Between the rigid back plates of a hand exoskeleton and the wearer's skin goes a soft layer, one to a set and ten a year. Two plates form the surface above it, flush with each other. Measured from their index-side edge, with x toward the elbow, they are flat to y 18.5 and then bend down 25° on a 19.5 mm radius, ending at y 42. The rear plate runs back from x 14 to between 52 and 57. The front one ends at x 11 and must still slide 3 mm rearward when the set is fitted; its front edge slants from x -24 at the index side through x -18 at y 9 to x 3 at y 42. The palm strap is sewn to this layer. For its thread the rear plate, whose upper layer reaches forward over the front one, has five 1.6 mm holes at y 12, 4 mm apart from x 12 to 28. The soft layer meets sweat and alcohol wipes.

The layer has to cushion a curved surface, part of which moves. I cut it from 3 mm closed-cell EVA foam sheet, which does not soak up sweat and stands alcohol wipes, and let it bend to the plates, because a moulded pad would need a tool for ten pieces a year.

It is bonded to the rear plate only, so the front plate can slide over it. The strap's stitches go through the foam and the rear plate's holes from x 16 to 28, so that the plate takes the pull and the foam does not tear. The hole at x 12 stays empty, as a thread there would stop the front plate short of its 3 mm. The foam's slanted front is cut to suit the front plate moved fully back, and then lies 1 to 1.5 mm behind that plate's edge. Foam cut 1 mm behind the edge as first set would stand out in front of it by 2 mm once the plate is moved back, loose, where a sleeve can catch it. As first set, the plate overhangs the foam by 4 to 4.5 mm, about as much as at the little finger's side.

Elsewhere too the outline stays inside the plates: 1 mm at the index side, 4 mm at the little finger's side and 1 to 2 mm at the rear. The foam edge then does not stand out where a sleeve could peel it. The corners are rounded, by 6 mm at most.

The model, in build123d:

```python
"""Dorsal pad, bent as it lies under the plates. x and y are the brief's; z is 0 on top of the rear plate, 5.5 mm above the foam."""

import math
from build123d import *

X, Y, Z = Vector(1, 0, 0), Vector(0, 1, 0), Vector(0, 0, 1)
FAR = 120


def turned(u, v, angle):
    """The point (u, v), turned anticlockwise about the origin."""
    c, s = math.cos(math.radians(angle)), math.sin(math.radians(angle))
    return u * c - v * s, u * s + v * c


ARCH_Y, ARCH_R, ARCH_ANGLE, ARCH_L = 24, 25, 25, 22
PLATE_T = 2.5
KNUCKLE_PLATE_T = 3
PAD_T = 3
PLATE_UNDER = -PLATE_T - KNUCKLE_PLATE_T
PAD_PLAN = [(-19, 1, 2), (51, 1, 2), (55, 38, 6), (5, 38, 6)]  # its slanted front stays behind the front plate's edge when that plate is moved 3 mm back


def on_arch(length):
    y, z = turned(length, 0, -ARCH_ANGLE)
    return ARCH_Y + y, z


ARCH = [(0, 0), (ARCH_Y, 0, ARCH_R), on_arch(ARCH_L)]


def belt(circles):
    """The face inside a belt that runs anticlockwise round the circles."""
    runs, edges = [], []
    for (x0, y0, r0), (x1, y1, r1) in zip(circles, circles[1:] + circles[:1]):
        angle = math.atan2(y1 - y0, x1 - x0) - math.asin((r1 - r0) / math.hypot(x1 - x0, y1 - y0))
        out = Vector(math.sin(angle), -math.cos(angle))
        runs.append((Vector(x0, y0) + out * r0, Vector(x1, y1) + out * r1, Vector(math.cos(angle), math.sin(angle))))
    for (start, stop, along), (onward, _, _) in zip(runs, runs[1:] + runs[:1]):
        if (stop - start).length > 1e-5:
            edges.append(Edge.make_line(start, stop))
        if (onward - stop).length > 1e-5:
            edges.append(Edge.make_tangent_arc(stop, along, onward))
    return Face(Wire(edges))


def turn_at(before, corner, after):
    """The directions into and out of a corner, and its angle in radians, positive to the left."""
    a, b = (Vector(*corner[:2]) - Vector(*before[:2])).normalized(), (Vector(*after[:2]) - Vector(*corner[:2])).normalized()
    return a, b, math.atan2(a.cross(b).Z, a.dot(b))


def outline(corners):
    """The face inside a polygon with rounded corners."""
    circles = []
    for before, corner, after in zip(corners[-1:] + corners[:-1], corners, corners[1:] + corners[:1]):
        a, _, angle = turn_at(before, corner, after)
        r = math.copysign(corner[2], angle) if len(corner) > 2 else 0
        centre = Vector(*corner[:2]) - a * (r * math.tan(angle / 2)) + Z.cross(a) * r
        circles.append((centre.X, centre.Y, r))
    return belt(circles)


def beside(path, distance):
    """An open path of rounded corners, moved to its right."""
    moved = []
    for k, point in enumerate(path):
        before = path[k - 1] if k else tuple(2 * p - q for p, q in zip(point[:2], path[1]))
        after = path[k + 1] if k + 1 < len(path) else tuple(2 * p - q for p, q in zip(point[:2], before))
        a, b, angle = turn_at(before, point, after)
        place = Vector(*point[:2]) + (a + b).normalized().cross(Z) * (distance / math.cos(angle / 2))
        moved.append((place.X, place.Y, point[2] + math.copysign(1, angle) * distance) if len(point) > 2 else (place.X, place.Y))
    return moved


def side(sketch, y):
    return Plane.XZ.offset(-y) * sketch


def plan(sketch, z):
    return Plane.XY.offset(z) * sketch


def across(sketch, x):
    return Plane.YZ.offset(x) * sketch


def course(path):
    """The straights and bends of an open path of rounded corners, in turn."""
    edges, start = [], Vector(*path[0][:2])
    for before, corner, after in zip(path, path[1:], path[2:]):
        a, b, angle = turn_at(before, corner, after)
        back = corner[2] * math.tan(abs(angle) / 2)
        edges += [Edge.make_line(start, Vector(*corner[:2]) - a * back), Edge.make_tangent_arc(Vector(*corner[:2]) - a * back, a, start := Vector(*corner[:2]) + b * back)]
    return [*edges, Edge.make_line(start, Vector(*path[-1][:2]))]


path = beside(ARCH, -PLATE_UNDER)
thickness = PAD_T
top_view = PAD_PLAN
side_view = None

surface = Shell([Face.extrude(across(edge, -FAR / 2), X * FAR) for edge in course(path)])
faces = (surface & Solid.extrude(plan(outline(top_view), -FAR / 2), Z * FAR)).faces()
if side_view:
    faces = (Shell(faces) & Solid.extrude(side(outline(side_view), -FAR), Y * 2 * FAR)).faces()
with BuildPart() as cloth:
    add(Solid.thicken(Shell(faces), -thickness))

result = cloth.part
```
